This pinion takes a servo motor's torque deep into the hollow reducer of a robot's elbow. Distances run from the motor's flange face.

- Motor shaft: 32 mm in diameter, ending at 58 mm, with a 10 × 8 mm key from 12 to 48 mm and an M10 thread in its end.
- It drives three planet wheels spaced evenly round it: module 2, 64 teeth, 14 mm wide, centred at 205 mm, on 82 mm centres.
- Between 34 and 197 mm it passes through a 60 mm bore.
- Torque is 45 N·m, with peaks of 122 N·m, in both directions, at up to 4270 rpm.
- It runs in oil. It must come off the shaft for service.
- Tooth flanks cannot be finished after hardening.
- Yearly need: 400.

An 82 mm centre distance with 64 teeth of module 2 leaves 18 teeth for the pinion. Its three meshes balance each other, so it needs no bearing of its own and can hang from the motor shaft.

The sleeve over the shaft is 52 mm in diameter, which leaves 4 mm all round in the 60 mm bore. From 66 mm on, the shank is 40 mm, the same as the tooth tips. A 30 mm neck ahead of the teeth lets the hob run out. Around its 18 mm bore, the peak torque gives about 26 MPa there.

An M10 screw clamps the pinion to the shaft's end. Its head sits inside, at 136 mm, and is reached through the 18 mm bore. The key carries the torque. No broach can pass the 11 mm screw hole behind its slot, so the slot is cut with a slotting tool, which runs out into a relief at the slot's end.

The teeth are 24 mm long, so they cover the 14 mm planets with 5 mm to spare each way. 16MnCr5 is turned, hobbed and case-hardened, and the bore is then ground true to the teeth. The teeth are cut 0.1 mm thin to allow for distortion.

The part in build123d (millimetres):

```python
"""A3 pinion."""

import math
from collections import namedtuple
from build123d import *

PITCH = {3: 0.5, 4: 0.7, 5: 0.8, 6: 1, 8: 1.25, 10: 1.5, 12: 1.75, 16: 2, 20: 2.5, 24: 3}
CORE_DRILL = {3: 2.5, 4: 3.3, 5: 4.2, 6: 5, 8: 6.8, 10: 8.5, 12: 10.2, 16: 14, 20: 17.5, 24: 21}
CLEAR = {3: 3.4, 4: 4.5, 5: 5.5, 6: 6.6, 8: 9, 10: 11, 12: 13.5, 16: 17.5, 20: 22, 24: 26}
COUNTERBORE = {4: 8, 5: 10, 6: 11, 8: 15, 10: 18, 12: 20, 16: 26}
LEAD = 0.5  # lead-in chamfer
Lead = namedtuple("Lead", "length angle")
EDGE = Lead(LEAD, 45)


def facing(way, origin=(0, 0, 0)):
    """The plane through origin that looks this way. Its first axis is y when it looks along x, else x."""
    normal = Vector(*[(1 if way[0] == "+" else -1) * (way[1] == k) for k in "XYZ"])
    return Plane(origin, x_dir=(0, 1, 0) if way[1] == "X" else (1, 0, 0), z_dir=normal)


def polar(radius, angle):
    return radius * math.cos(math.radians(angle)), radius * math.sin(math.radians(angle))


def rise(lead):
    return round(lead.length * math.tan(math.radians(lead.angle)), 6)


def turned(outline, face=Plane.XY):
    """A body of revolution about the normal of face. outline: (radius, height) or (radius, height, fillet)."""
    with BuildPart() as body:
        with BuildSketch(Plane.XZ):
            add(rounded(outline))
        revolve(axis=Axis.Z)
    return body.part.moved(face.location)


def rounded(outline, radius=0):
    """A face from corners (u, v) or (u, v, fillet)."""
    with BuildSketch() as sketch:
        turn = sum(a[0] * b[1] - a[1] * b[0] for a, b in zip(outline, [*outline[1:], outline[0]]))
        Polygon(*[corner[:2] for corner in outline[:: 1 if turn > 0 else -1]], align=None)
        for corner in outline:
            if size := corner[2] if len(corner) > 2 else radius:
                fillet(sketch.vertices().sort_by_distance((*corner[:2], 0))[0], size)
    return sketch.sketch


def oblong(u0, v0, u1, v1, radius=0):
    return rounded(square(u0, v0, u1, v1), radius)


def prism(sketch, face, low, high):
    """The sketch, laid on face, from height low to high."""
    with BuildPart() as body:
        with BuildSketch(face.offset(low)):
            add(sketch)
        extrude(amount=high - low)
    return body.part


def inset(corners, by):
    """The polygon with each side moved inward."""
    turn = math.copysign(1, sum(a[0] * b[1] - a[1] * b[0] for a, b in zip(corners, [*corners[1:], corners[0]])))
    moved = []
    for before, at, after in zip([corners[-1], *corners], corners, [*corners[1:], corners[0]]):
        a, b = (Vector(p[1] - q[1], q[0] - p[0]).normalized() * turn for p, q in ((before, at), (at, after)))
        moved.append(tuple(Vector(at[:2]) + (a + b) * (by / (1 + a.dot(b))))[:2])
    return moved


def square(u0, v0, u1, v1):
    return [(u0, v0), (u1, v0), (u1, v1), (u0, v1)]


Groove = namedtuple("Groove", "name face d low high bore spots")  # for a circlip in a bore
Boss = namedtuple("Boss", "name face d low high outer")  # a spigot: all between d and outer is cut away
BackFace = namedtuple("BackFace", "name face d low high outer")  # the far side of a flange, from d outward
Flat = namedtuple("Flat", "name face corners low high radius", defaults=(10,))  # u0, v0, u1, v1
Channel = namedtuple("Channel", "name face corners low high radius width")  # for a sealing cord, along an oblong
Drilled = namedtuple("Drilled", "name face d low high spots fit", defaults=([(0, 0)], False))  # fit: reamed
Tapped = namedtuple("Tapped", "name face d low high spots pitch through", defaults=([(0, 0)], None, False))


def core_drill(hole):
    """Diameter and floor of the drilled hole under a thread."""
    pitch = hole.pitch or PITCH[hole.d]
    return round(hole.d - pitch, 2) if hole.pitch else CORE_DRILL[hole.d], hole.low - (0 if hole.through else math.ceil(3 * pitch))


def cutter(f):
    """The solids that a feature takes away."""
    if isinstance(f, Flat):
        return [prism(oblong(*f.corners, f.radius), f.face, f.low, f.high)]
    if isinstance(f, Channel):
        outer, inner = (rounded(inset(square(*f.corners), by), f.radius - by) for by in (-f.width / 2, f.width / 2))
        return [prism(outer - inner, f.face, f.low, f.high)]
    if isinstance(f, BackFace):
        return [turned(square(f.d / 2, f.low, f.outer / 2, f.high), f.face)]
    if isinstance(f, Boss):
        return [turned([(f.d / 2, f.low), (f.outer / 2, f.low), (f.outer / 2, f.high), (f.d / 2 - LEAD, f.high), (f.d / 2, f.high - LEAD)], f.face)]
    outline = [(0, f.low), (f.d / 2, f.low), (f.d / 2, f.high), (0, f.high)]
    if isinstance(f, Tapped) and not f.through:
        d, floor = core_drill(f)
        outline[:1] = [(0, floor), (d / 2, floor), (d / 2, f.low)]
    elif getattr(f, "fit", False):
        lead = getattr(f, "lead", EDGE)
        outline[2:3] = [(f.d / 2, f.high - lead.length), (f.d / 2 + rise(lead), f.high)]
    cut = turned(outline)
    return [cut.moved(f.face.location * Pos(*spot)) for spot in f.spots]


def machine(features):
    """Cuts the features from the part that is being built: faces, then fits, then holes."""
    stage = lambda f: 2 if isinstance(f, (Drilled, Tapped, Groove, Channel)) else int(getattr(f, "fit", False))
    for k in range(3):
        if cuts := [cut for f in features if stage(f) == k for cut in cutter(f)]:
            add(cuts, mode=Mode.SUBTRACT, clean=False)


UP, DOWN, LEFT, RIGHT, FRONT, REAR = (facing(way) for way in ("+Z", "-Z", "+Y", "-Y", "+X", "-X"))  # RIGHT: (x, z); LEFT: (x, -z); FRONT: (y, z); REAR: (y, -z)
Clip = namedtuple("Clip", "d thick groove slot width lug hole gap")  # DIN 471 and 472
A1_PINION_CLIP = Clip(45, 1.75, 42.5, 1.85, 4.7, 6.7, 2.5, 5.6)
Motor = namedtuple("Motor", "flange body length pilot circle screw shaft stub stator")
Stator = namedtuple("Stator", "d gap low high")  # its diameter and that of the air gap; from the flange to the ends of its windings
MAIN_STATOR = Stator(162, 112, -205, -22)
MAIN_MOTOR = Motor(192, 180, 310, 180, 215, 12, 32, 58, MAIN_STATOR)
LONG_REACH = 205
MODULE, PINION_TEETH = 2, 18  # all spur gears
BACKLASH = 0.1
PINION_SUPPORT, PINION_SUPPORT_Z = (45, 85, 19), 106  # a 6209 bearing, and how far it stands from the motor's flange: for a similar pinion that meshes on one side only. This one has none
Round = namedtuple("Round", "start outside bore grooves ramps reliefs", defaults=((), (), (), ()))
RELIEF_R = 1.5
Keyway = namedtuple("Keyway", "key d middle")  # closed, in a shaft of diameter d, toward +x
Broached = namedtuple("Broached", "key d low high")  # a key's slot in a hub, toward +x. In this pinion it is cut with a slotting tool
Teeth = namedtuple("Teeth", "count low high module backlash", defaults=(MODULE, BACKLASH))
Splined = namedtuple("Splined", "low high")  # through a hub
Key = namedtuple("Key", "width height length in_shaft in_hub")  # DIN 6885 A
DRILLED_D = CLEAR[10]
KEY_10 = Key(10, 8, 36, 5, 3.3)
SPLINE_TEETH = 17
SPLINE_MODULE = 1


def lead_at(steps, k, z, other, side, ramps):
    """A step has a lead-in at each corner that stands out; a drilled screw hole has none."""
    d = steps[k][0]
    stands_out = d > DRILLED_D and (not 0 <= other < len(steps) or side * (d - steps[other][0]) >= 4 * LEAD)
    return next((lead for *corner, lead in ramps if corner == [d, z]), EDGE if stands_out else None)


def contour(start, steps, side, ramps=()):
    """(radius, z) along the outside (side 1) or the bore (side -1)."""
    points, z = [], start
    for k, (d, end) in enumerate(steps):
        for at, way, other in ((z, 1, k - 1), (end, -1, k + 1)):
            lead = lead_at(steps, k, at, other, side, ramps)
            points += [(d / 2 - side * rise(lead), at), (d / 2, at + way * lead.length)][::way] if lead else [(d / 2, at)]
        z = end
    return points


def diameter_at(steps, z):
    return next(d for d, end in steps if z < end)


def in_bore(sizes, d, z):
    """Whether a groove with this floor is cut from the bore."""
    return bool(sizes.bore) and d - diameter_at(sizes.bore, z) < diameter_at(sizes.outside, z) - d


def revolved(sizes):
    end = sizes.outside[-1][1]
    with BuildPart() as body:
        add(turned(contour(sizes.start, sizes.outside, 1, sizes.ramps) + contour(sizes.start, sizes.bore or [(0, end)], -1, sizes.ramps)[::-1]))
        for d, low, high in sizes.grooves:
            middle = (low + high) / 2
            mouth = diameter_at(sizes.bore, middle) - 1 if in_bore(sizes, d, middle) else diameter_at(sizes.outside, middle) + 1
            add(turned(square(d / 2, low, mouth / 2, high)), mode=Mode.SUBTRACT)
        for d, low, high in sizes.reliefs:
            mouth = diameter_at(sizes.outside, (low + high) / 2) / 2 + 0.2
            add(turned([(d / 2, low, RELIEF_R), (mouth, low), (mouth, high), (d / 2, high, RELIEF_R)]), mode=Mode.SUBTRACT)
    return body.part


def tip_d(count, module=MODULE):
    return module * (count + 2)


def flank(count, module, backlash):
    """(radius, half angle of the tooth) up one involute flank, from the root."""
    pitch, pressure = module * count / 2, math.radians(20)
    base, root, tip = pitch * math.cos(pressure), pitch - 1.25 * module, pitch + module
    involute = lambda r: math.sqrt(max(r * r / base**2 - 1, 0)) - math.acos(min(base / r, 1))
    half = (math.pi * module / 2 - backlash) / (2 * pitch) + involute(pitch)
    first = max(base, root)
    return [(r, math.degrees(half - involute(r))) for r in [root] * (root < base - 0.05) + [first + (tip - first) * k / 4 for k in range(5)]]


def spur_outline(count, module=MODULE, backlash=BACKLASH):
    side = flank(count, module, backlash)
    edges = []
    for k in range(count):
        middle, step = 360 * k / count, 360 / count
        up, down = [polar(r, middle - a) for r, a in side], [polar(r, middle + a) for r, a in side[::-1]]
        edges += [Edge.make_spline(up[-5:]), Edge.make_three_point_arc(up[-1], polar(side[-1][0], middle), down[0]), Edge.make_spline(down[:5])]
        edges += [Edge.make_line(*up[:2]), Edge.make_line(*down[-2:])] if len(side) > 5 else []
        edges.append(Edge.make_three_point_arc(down[-1], polar(side[0][0], middle + step / 2), polar(side[0][0], middle + step - side[0][1])))
    return Face(Wire(edges))


def spline_corners():
    """The outline of the broach for a splined hub."""
    side = flank(SPLINE_TEETH, SPLINE_MODULE, 0)
    side.append((side[-1][0] + 0.2, side[-1][1]))
    return [polar(r, 360 * k / SPLINE_TEETH + a) for k in range(SPLINE_TEETH) for r, a in [(r, -a) for r, a in side] + side[::-1]]


def key_body(key, d, middle):
    with BuildPart() as body:
        with BuildSketch(FRONT.offset(d / 2 - key.in_shaft)):
            with Locations((0, middle)):
                SlotOverall(key.length, key.width, rotation=90)
        extrude(amount=key.height)
    return body.part


def shaft_piece(sizes, *features):
    """A turned piece with its teeth, keyways and milled features."""
    with BuildPart() as piece:
        add(revolved(sizes))
        for f in features:
            if isinstance(f, Keyway):
                add(key_body(*f), mode=Mode.SUBTRACT)
            elif isinstance(f, Broached):
                add(prism(oblong(0, -f.key.width / 2, f.d / 2 + f.key.in_hub, f.key.width / 2), UP, f.low, f.high), mode=Mode.SUBTRACT)
            elif isinstance(f, Teeth):
                add(prism(Face(Wire.make_circle(tip_d(f.count, f.module) / 2 + 1), [spur_outline(f.count, f.module, f.backlash).outer_wire()]), UP, f.low, f.high), mode=Mode.SUBTRACT, clean=False)
            elif isinstance(f, Splined):
                add(prism(rounded(spline_corners()), UP, f.low, f.high), mode=Mode.SUBTRACT, clean=False)
            else:
                machine([f])
    return piece.part


def main_pinion(reach, shoulder, *journal):
    end, screw_face, neck = reach + 12, MAIN_MOTOR.stub + 78, reach - 30
    bore = [(MAIN_MOTOR.shaft, MAIN_MOTOR.stub), (CLEAR[10], screw_face), (COUNTERBORE[10], end)]
    grooves = [(30, neck, reach - 12), (40, 51, MAIN_MOTOR.stub), *[(A1_PINION_CLIP.groove, PINION_CLIP_Z, PINION_CLIP_Z + A1_PINION_CLIP.slot) for _ in journal]]
    return Round(6, [(52, shoulder), *[(d, neck) for d in journal], (tip_d(PINION_TEETH), end)], bore, grooves, [(COUNTERBORE[10], end, None)])


def main_pinion_cuts(reach):
    return [Broached(KEY_10, MAIN_MOTOR.shaft, 6, 51), Teeth(PINION_TEETH, reach - 12, reach + 12)]


PINION_CLIP_Z = PINION_SUPPORT_Z + PINION_SUPPORT[2]
A3_PINION = main_pinion(LONG_REACH, 66)

result = shaft_piece(A3_PINION, *main_pinion_cuts(LONG_REACH))
```
